This is the lower deck of a spray quadcopter, 300 a year, used in the wet. From its centre (x port, y aft, mm), M4 screws hold arm clamps at radii 78 and 146 on each diagonal, 13 either side, and leg sockets at (±90.2 ±14, ±65 ±8); M3 screws hold spacers at (±24, ±128) and (±122, ±20), canopy posts at (±40, ±152.4) and (±144.6, ±60), a board 50.9 out on both axes, a compass at (±11, −150), a battery socket at (±21, 139) and a camera at (±24, −222 ±24). Visor nuts need 4.2 holes at (0, −197) and (0, −245), a vent 12.2 at (133, 48), and leads 16 at (0, −112) and 22 at (0, 109); the canopy's eight-sided outline is 320 × 336, its flanks scalloped to 286, and a second deck 60 above shares the rotors' 200 N each, acting 509 fore and aft.

The deck is mostly a pattern of holes in one plane, so it is laser-cut from 7075-T6 sheet and painted. Only the two holes for the visor's press nuts are drilled, because those nuts need a true bore. They must be the hardened kind made for stainless sheet: 7075-T6 is about 87 HRB, and common stainless press nuts bite only in sheet up to about 70 HRB.

With the second deck it works as a sandwich. Two front rotors at full thrust give 2 × 200 × 0.509 = 204 N m. Over 61.5 mm between the sheets' middles that is 3.3 kN in each. At the scallops 274 mm of width is left beside the holes, so 1.5 mm of sheet sees only 8 MPa.

The outline follows the canopy's, 2.5 mm inside it. A tongue runs forward to y = −252, tapering from 84 to 72 mm wide, and carries the camera and visor without a separate bracket. Four 3 mm holes near the corners drain any water that gets in.

CAD program (CadQuery, mm):

```python
"""Lower plate. Carries the legs below, the arm roots above, and the camera on a tongue under the visor."""

import math
import cadquery as cq

PLATE_T = 1.5
LOWER_TOP = 557
LOWER_Z = LOWER_TOP - PLATE_T
ROOT_R = 112
ROOT_SPAN = 68
ROOT_BOLT = 13
STANDOFFS = [(x * i, y * j) for x, y in ((24, 128), (122, 20)) for i in (1, -1) for j in (1, -1)]
POST_BACK = 12
BOARD_HOLE = 36
HARNESS_Y, POWER_HOLE, SOCKET_AT = -112, (0, 109), (0, 139)
VENT_AT, VENT_THREAD, DRAIN_D, DRAINS = (133, 48), 12, 3, (56, 157)  # four weep holes, at the ends of the nose and tail edges, inside the foam gasket that runs along the canopy's edge
COMPASS, COMPASS_Y = (32, 18, 12, 22), -150  # in the nose, as far from the heavy leads as the canopy allows
TRACK = 624
SLEEVE_D = 40
LEG_Y = 65
SPLAY = 22.5
SOCKET_SCREW = (14, 8)
VISOR_FRONT = -257
VISOR_SCREWS = (-197, -245)
CLINCH_HOLE = 4.2  # for the visor's M3 press nuts
CAMERA_Y = -222
CAMERA_SCREW = 24
CANOPY_WALL = 1.7
CANOPY_DRAFT = 3
NOSE, FLANK, ARM_FACE = 168, 160, 232  # the arm faces lie on |x| + |y| = ARM_FACE
SCALLOP_X, SCALLOP_Y, SCALLOP_END = 143, 28, 48
CANOPY_CORNER = 14
CANOPY_ROWS = [0.1, 0.6, 1.6, 3, 5, 8, 12, 18, 26, 36, 47, 58, 68, 76, 82, 87, 91, 95, 99, 103, 107, 111, 115, 119, 123, 127, 131, 135, 139, 143, 148, 154, 163]  # from each end
SKIRT_SCREW_H, NOSE_SCREW_X, FLANK_SCREW_Y = 35, 40, 60
SIDES = (1, -1)
CLEAR = {2: 2.4, 2.5: 2.9, 3: 3.4, 4: 4.5, 5: 5.5, 6: 6.6, 8: 9}


def sin(degrees):
    return math.sin(math.radians(degrees))


def cos(degrees):
    return math.cos(math.radians(degrees))


def tan(degrees):
    return math.tan(math.radians(degrees))


def corners(x, y):
    """The four mirror images of a point."""
    return [(x, y), (x, -y), (-x, -y), (-x, y)]


def polar(radius, degrees):
    return (radius * cos(degrees), radius * sin(degrees))


def turned(x, y, heading):
    """A point turned about the origin."""
    return (x * cos(heading) - y * sin(heading), x * sin(heading) + y * cos(heading))


def inset(points, by):
    """A polygon with every side moved to its left."""
    moved = []
    for k, point in enumerate(points):
        here = cq.Vector(point)
        before = (here - cq.Vector(points[k - 1])).normalized()
        after = (cq.Vector(points[(k + 1) % len(points)]) - here).normalized()
        mean = (before + after).normalized()
        reach = by / mean.dot(before)
        moved.append((here.x - mean.y * reach, here.y + mean.x * reach))
    return moved


def both_sides(half):
    """A symmetric outline from its +x half, which runs toward +y."""
    return [*half, *[(-x, y) for x, y in reversed(half)]]


CANOPY_PLAN = both_sides([(ARM_FACE - NOSE, -NOSE), (FLANK, FLANK - ARM_FACE), (FLANK, -SCALLOP_END), (SCALLOP_X, -SCALLOP_Y),
                          (SCALLOP_X, SCALLOP_Y), (FLANK, SCALLOP_END), (FLANK, ARM_FACE - FLANK), (ARM_FACE - NOSE, NOSE)])


def skirt_reach(reach, height):
    """How far out the skirt stands at a height."""
    return reach * (1 - height * tan(CANOPY_DRAFT) / NOSE)


ARM_HEADINGS = (-45, 45, 135, 225)
SKIRT_SCREWS = [(reach, side * way, heading) for reach, side, headings in ((NOSE - CANOPY_ROWS[0], NOSE_SCREW_X, (-90, 90)), (FLANK, FLANK_SCREW_Y, (0, 180))) for heading in headings for way in SIDES]
ROOT_BOLTS = [turned(ROOT_R + i * ROOT_SPAN / 2, j * ROOT_BOLT, heading) for heading in ARM_HEADINGS for i in SIDES for j in SIDES]
LEG_L = (LOWER_Z - SLEEVE_D / 2) / cos(SPLAY)
LEG_TOP_X = TRACK / 2 - LEG_L * sin(SPLAY)
SOCKET_SCREWS = [(x + i, y + j) for x, y in corners(LEG_TOP_X, LEG_Y) for i, j in corners(*SOCKET_SCREW)]
POSTS = [turned(skirt_reach(reach, SKIRT_SCREW_H) - CANOPY_WALL - POST_BACK, side, heading) for reach, side, heading in SKIRT_SCREWS]
BOARD_SCREWS = [polar(BOARD_HOLE * math.sqrt(2), 90 * k) for k in range(4)]
COMPASS_SCREWS = [(side * COMPASS[3] / 2, COMPASS_Y) for side in SIDES]
BATTERY_SOCKET_SCREWS = [(SOCKET_AT[0] + side * 21, SOCKET_AT[1]) for side in SIDES]
CAMERA_SCREWS = [(x, CAMERA_Y + y) for x, y in corners(CAMERA_SCREW, CAMERA_SCREW)]
GROMMET_HOLE, POWER_GROMMET = 16, 22  # packed with sealing putty once the leads are through


tongue = (
    cq.Workplane("XY")
    .polyline(both_sides([(36, VISOR_FRONT + 5), (42, -NOSE + 8)])).close()
    .extrude(PLATE_T)
    .edges("|Z").fillet(6)
)

plate = (
    cq.Workplane("XY")
    .polyline(inset(CANOPY_PLAN, 2.5)).close()
    .extrude(PLATE_T)
    .edges("|Z").fillet(CANOPY_CORNER)
    .union(tongue)
)

result = (
    plate.faces(">Z").workplane(origin=(0, 0, PLATE_T))
    .pushPoints(ROOT_BOLTS + SOCKET_SCREWS).hole(CLEAR[4])
    .pushPoints(STANDOFFS + BOARD_SCREWS + COMPASS_SCREWS + BATTERY_SOCKET_SCREWS + CAMERA_SCREWS + POSTS).hole(CLEAR[3])
    .pushPoints([(0, y) for y in VISOR_SCREWS]).hole(CLINCH_HOLE)
    .pushPoints([(0, HARNESS_Y)]).hole(GROMMET_HOLE)
    .pushPoints([POWER_HOLE]).hole(POWER_GROMMET)
    .pushPoints(corners(*DRAINS)).hole(DRAIN_D)
    .pushPoints([VENT_AT]).hole(VENT_THREAD + 0.2)
)
```
